Design the lower left side cover of a hospital robot, 1,000 a year. Coordinates are x out from the centre line, y back from the middle, z up from the floor. End covers meet it at y ±325, flush at x 278. M6 threads face outward at (148, ±232) and (224, ±84), z 201. A 200 mm drive wheel at y 0 reaches x 220.5, its hub x 241. Casters swing at (188, ±296), sweeping a radius of 101 mm, and need the space below z 125 beyond y ±214. A scanner at (205, -315), 82 mm across under a 100 mm square body that starts at z 216, reaches down to z 170 and looks out above z 178; the other side's scanner is at the rear. An inductive receiver, 190 x 76 mm, hangs outside at y -64, z 67, on M4 screws 160 x 44 mm apart, with an 18 mm cable hole 140 mm behind its centre and 10 mm lower. Feet will kick the cover. Two 5 mm steel stays on the frame, at y ±104.5, stand 0.5 mm behind the ledge and, above z 82, the apron.

The other side is this one turned half round, so both covers come from one mould. Only the left is drilled afterwards for the receiver: four 4.5 mm holes and one of 18 mm.

It is PC-ABS with 3 mm walls, pulled outward. A ledge near z 175 forms the floor of the scanner's slot, and a round notch in its end, 90 mm across and made by a slide, leaves about 4 mm round the scanner. Above the ledge the wall lies back at x 151 to open the view. It steps out to x 227 over the drive wheel, which leaves 3.5 mm inside.

Below the ledge an apron hides the wheel down to about z 28 and ends short of the casters. Four 1.8 mm ribs tie it to the ledge and to a turned-in foot, against kicks. They stand at y ±45 and ±160, clear of the hub and the stays. Alone they would leave a kick to the 3 mm ledge; the steel stays catch ledge and apron after 0.5 mm.

The four screw holes take steel sleeves. The length of 647 mm leaves 1.5 mm at each end for warmth and scatter; the draft opens this to 2.8 mm at the outer face.

The model, in build123d:

```python
"""Left cover."""

import functools
import math
from build123d import *

HALF_W = 278
HALF_L = 388
SEAM_Y = 325
SKIRT_Z = 125
LEDGE_Z = 173
WAIST_TOP = 215
WALL = 3
DRAFT = 0.6
LONG_SEAM = 1.5  # at each end of the cover, for its scatter and 0.8 of growth when warm
RIB_T, RIB_BACK, RIB_YS = 1.8, 238, (-160, -45, 45, 160)  # behind the aprons
SIDE_GAP = 214
SKIRT_FACET = (13, 23)
LEDGE_RISE, LEDGE_BEVEL, LEDGE_DROP = 2, 16, 3
SIDE_WAIST = 151
ARCH_X = 227
ARCH_HALF = 107
ARCH_FOOT = 170
POD_X, POD_Y, POD_FOOT = 210, 285, 250  # the waist widens in the corners without a scanner
APRON_KNEE, APRON_FOOT, APRON_BACK = (194, 80), (182, 28), 232  # outlines as y, z
APRON_TOP, APRON_TOE, APRON_CHEEK = (267, 200, 173), (254, 169, 28), (240, 182, 28)
COVER_LIMITER = (7, 9.5, 12)
COVER_SCREW_Z = 201
ARCH_SCREW_Y = 84
WAIST_SCREW_Y = 232
SCANNER_X = 205
SCANNER_Y = 315
SCANNER_HOLE = 90
PAD_Y = -64
PAD_Z = 67
ELBOW_AT, ELBOW_HOLE = (140, -10), 18
PAD_SCREWS = [(x, y) for x in (-80, 80) for y in (-22, 22)]
CLEAR = {3: 3.4, 4: 4.5, 5: 5.5, 6: 6.6, 8: 9, 10: 11}
RISING, HANGING = (Align.CENTER, Align.CENTER, Align.MIN), (Align.CENTER, Align.CENTER, Align.MAX)
SLOPE = math.tan(math.radians(DRAFT))
SIDES = (1, -1)  # toward the rear, toward the front


def facing(at, way, x_dir=None):
    """The place at a point whose z looks that way."""
    return Location(Plane(at, x_dir=x_dir or ((0, 1, 0) if way[0] else (1, 0, 0)), z_dir=way))


def both_halves(half):
    """An outline that is symmetric about x = 0, from its +x half."""
    return [*half, *((-x, y) for x, y in reversed(half))]


def bore(places, d, depth):
    """Flat-bottomed holes in the open part, each along the -z of its place."""
    with Locations(*places):
        Cylinder(d / 2, depth, align=HANGING, mode=Mode.SUBTRACT)


def facet(a, b, c, out):
    """The plane through three corners, facing roughly toward out."""
    normal = (Vector(b) - Vector(a)).cross(Vector(c) - Vector(a))
    return Plane(a, z_dir=normal * math.copysign(1, normal.dot(Vector(out))))


def paired(plane, across=(-1, 1, 1)):
    """A plane and its mirror image."""
    at, way = ([k * v for k, v in zip(across, vector)] for vector in (plane.origin, plane.z_dir))
    return [plane, Plane(tuple(at), z_dir=tuple(way))]


def faceted(planes, wall=0, blank=None):
    """What lies at least wall behind each of the planes."""
    with BuildPart() as body:
        add(blank or Solid.make_box(900, 900, 400, Plane((-450, -450, -20))))
        for plane in planes:
            with Locations(plane.offset(-wall)):
                Box(3000, 3000, 1500, align=RISING, mode=Mode.SUBTRACT)
    return body.part


def drafted_edges(outline, pull):
    """Planes with draft along the edges of an outline (across, z) that runs anticlockwise; pull is "end" or "side"."""
    planes = []
    for (a, za), (b, zb) in zip(outline, outline[1:]):
        run = math.hypot(b - a, zb - za)
        across, up = (zb - za) / run, (a - b) / run
        at, way = ((a, -HALF_L, za), (across, -SLOPE, up)) if pull == "end" else ((HALF_W, a, za), (SLOPE, across, up))
        planes.append(Plane(at, z_dir=way))
    return planes


SIDE_COVER_SCREWS = [facing((x, s * y, COVER_SCREW_Z), (1, 0, 0)) for x, y in ((SIDE_WAIST, WAIST_SCREW_Y), (ARCH_X, ARCH_SCREW_Y)) for s in SIDES]
FORE_AFT = (1, -1, 1)
SIDE_ENDS = paired(Plane((SIDE_WAIST, SEAM_Y - LONG_SEAM, 0), z_dir=(SLOPE, 1, 0)), FORE_AFT)
APRON_FACE = Plane(APRON_TOE, x_dir=(0, 1, 0), z_dir=(APRON_TOP[2] - APRON_TOE[2], 0, APRON_TOE[0] - APRON_TOP[0]))
PAD_PLACE = Location(APRON_FACE) * Pos(PAD_Y - APRON_TOE[1], PAD_Z - APRON_TOE[2])


def scanner_hole():
    with BuildPart() as hole:
        with Locations((SCANNER_X, -SCANNER_Y, LEDGE_Z)):
            Cone(SCANNER_HOLE / 2 - 0.5, SCANNER_HOLE / 2 + 0.5, 20)
    return hole.part


def side_waist(wall):
    """The slot's back wall: it steps out over the drive wheel, and again where no scanner needs the view."""
    foot = Plane((0, 0, SKIRT_Z + WALL), z_dir=(0, 0, -1))
    arch = paired(Plane((ARCH_X, ARCH_HALF, 0), z_dir=(ARCH_FOOT - ARCH_HALF, ARCH_X - SIDE_WAIST, 0)), FORE_AFT)
    with BuildPart() as waist:
        add(faceted([foot, Plane.YZ.offset(SIDE_WAIST)], wall))
        add(faceted([foot, Plane.YZ.offset(ARCH_X), *arch], wall))
        add(faceted([foot, Plane.YZ.offset(POD_X), Plane((POD_X, POD_Y, 0), z_dir=(POD_Y - POD_FOOT, SIDE_WAIST - POD_X, 0))], wall))
    return waist.part


def side_body(wall):
    crest = (HALF_W - LEDGE_BEVEL, 0, LEDGE_Z + LEDGE_RISE)
    ledge = [Plane(crest, z_dir=(SLOPE, 0, 1)), Plane(crest, z_dir=(LEDGE_DROP, 0, LEDGE_BEVEL))]
    wings = paired(Plane((HALF_W, SIDE_GAP, 0), z_dir=(-SKIRT_FACET[0], SKIRT_FACET[1], 0)), FORE_AFT)
    with BuildPart() as body:
        add(faceted([Plane.YZ.offset(HALF_W), *ledge], wall))
        add(faceted(wings, -wall), mode=Mode.SUBTRACT)
        add(faceted([APRON_FACE, *ledge, *paired(facet(APRON_TOP, APRON_TOE, APRON_CHEEK, (1, 0, 0)), FORE_AFT)], wall))
        add(side_waist(wall))
    return body.part


@functools.cache
def side_cover_skin():
    with BuildPart() as skin:
        add(side_body(0))
        limits = drafted_edges([(-1, APRON_FOOT[1]), (1, APRON_FOOT[1])], "side") + drafted_edges([(1, WAIST_TOP - 1), (-1, WAIST_TOP - 1)], "side")
        add(faceted([Plane.YZ.offset(SIDE_WAIST - WALL).reverse(), *SIDE_ENDS, *limits]), mode=Mode.INTERSECT)
        for s in SIDES:  # caster arches
            arch = [(s * y, z) for y, z in (APRON_FOOT, APRON_KNEE, (SIDE_GAP, SKIRT_Z), (HALF_L, SKIRT_Z))][::s]
            add(faceted([p.reverse() for p in drafted_edges(arch, "side")]), mode=Mode.SUBTRACT)
    return skin.part


@functools.cache
def side_cover_shell():
    rim = both_halves([APRON_FOOT, APRON_KNEE])
    below = faceted([Plane((HALF_W, 0, APRON_KNEE[1] - 1), z_dir=(-4 * SLOPE, 0, 1)), Plane.YZ.offset(APRON_BACK).reverse()])
    return side_cover_skin() - (side_body(WALL) - (below - faceted(drafted_edges(rim[2:] + rim[:2], "side"), WALL)))


def apron_rib(y):
    """It ties the apron to the ledge above it and to the wall that turns back at its foot."""
    flanks = [Plane((APRON_TOP[0] - WALL, y + s * RIB_T / 2, 0), z_dir=(-SLOPE, s, 0)) for s in SIDES]
    return faceted([*flanks, APRON_FACE.offset(-WALL / 2), Plane.YZ.offset(RIB_BACK).reverse(), Plane.XY.offset(LEDGE_Z),
                    Plane.XY.offset(APRON_FOOT[1] + WALL / 2).reverse()])


def make_right_cover():
    with BuildPart() as cover:
        add(side_cover_shell())
        add([apron_rib(y) for y in RIB_YS])
        add(scanner_hole(), mode=Mode.SUBTRACT)
        bore(SIDE_COVER_SCREWS, COVER_LIMITER[1], WALL)
    return cover.part


with BuildPart() as cover:
    add(make_right_cover())
    bore([PAD_PLACE * Pos(x, y, 1) for x, y in PAD_SCREWS], CLEAR[4], WALL + 2)
    bore([PAD_PLACE * Pos(*ELBOW_AT, 1)], ELBOW_HOLE, WALL + 2)

result = cover.part
```
